- Bearing between a steel knee pin and a printed ABS shank block in a walking toy for teaching; it must run dry and with little friction.
- Pin: stainless, 3.95 mm, with a 7.8 mm flange that rubs on the bearing's end.
- Seat in the block: 6 mm bore with a chamfered mouth, ending on a shoulder. It is 3.9 mm deep in one kind of knee, with a 5.4 mm hole in the shoulder, and 7.9 mm in the other, with a 4.3 mm hole; the same piece must serve both.
- The block's own face must never touch the flange.
- Load: 97 N across the pin, in short blows. Swing up to 104 degrees, about two a second at most.
- 240 a year.

Acetal slides dry on stainless steel and turns well from bar, so each bush is one short lathe job.

Length settles both knees at once. At 4 mm, one bush fills the 3.9 mm seat and two in a row fill the 7.9 mm seat. Either way the shoulder sets the depth, and the end stands 0.1 mm out of the block, so acetal, not ABS, rubs on the flange.

The outside is 6.04 mm, a 0.04 mm press in the 6 mm seat, and one end has a 0.1 mm chamfer to lead it in. The other end stays square, as the thrust face. The bore is turned to 4 mm, 0.05 mm over the pin. The press closes it by about 0.02 mm, which leaves the pin about 0.03 mm of play.

The knee with the 5.4 mm hole keeps the chamfer so small. A 0.3 mm chamfer would leave the end 6.04 − 2 × 0.3 = 5.44 mm across, so a ring only 0.02 mm wide would meet the shoulder, and the bush could be pressed on into the hole's edge until ABS rubs on the flange. At 0.1 mm the end is 5.84 mm across and the ring 0.22 mm wide, and the end still leads in, as the press is only 0.02 mm a side.

A single bush under the full load sees 97 / (4 × 4) = 6 MPa, modest for acetal in short blows. The wall is 1 mm.

The part in build123d (millimetres):

```python
"""Knee bush. Its end at z = 0 is the thrust face for the pin's flange."""

from build123d import *

LEAD = 0.1  # lead-in chamfer; one of 0.3 would all but miss the shoulder round a 5.4 mm hole
PRESS = 0.04  # interference of a smooth, machined fit in plastic
KNEE_PIN_D = 4
BUSH_D, BUSH_L = 6, 4  # the seat's bore, and the bush's length: one in the 3.9 mm seat, two in a row in the 7.9 mm seat

with BuildPart() as bush:
    with BuildSketch():
        Circle((BUSH_D + PRESS) / 2)
    extrude(amount=BUSH_L)
    chamfer(bush.edges().sort_by(Axis.Z)[-1], LEAD)
    with Locations((0, 0, BUSH_L)):
        Hole(KNEE_PIN_D / 2)

result = bush.part
```
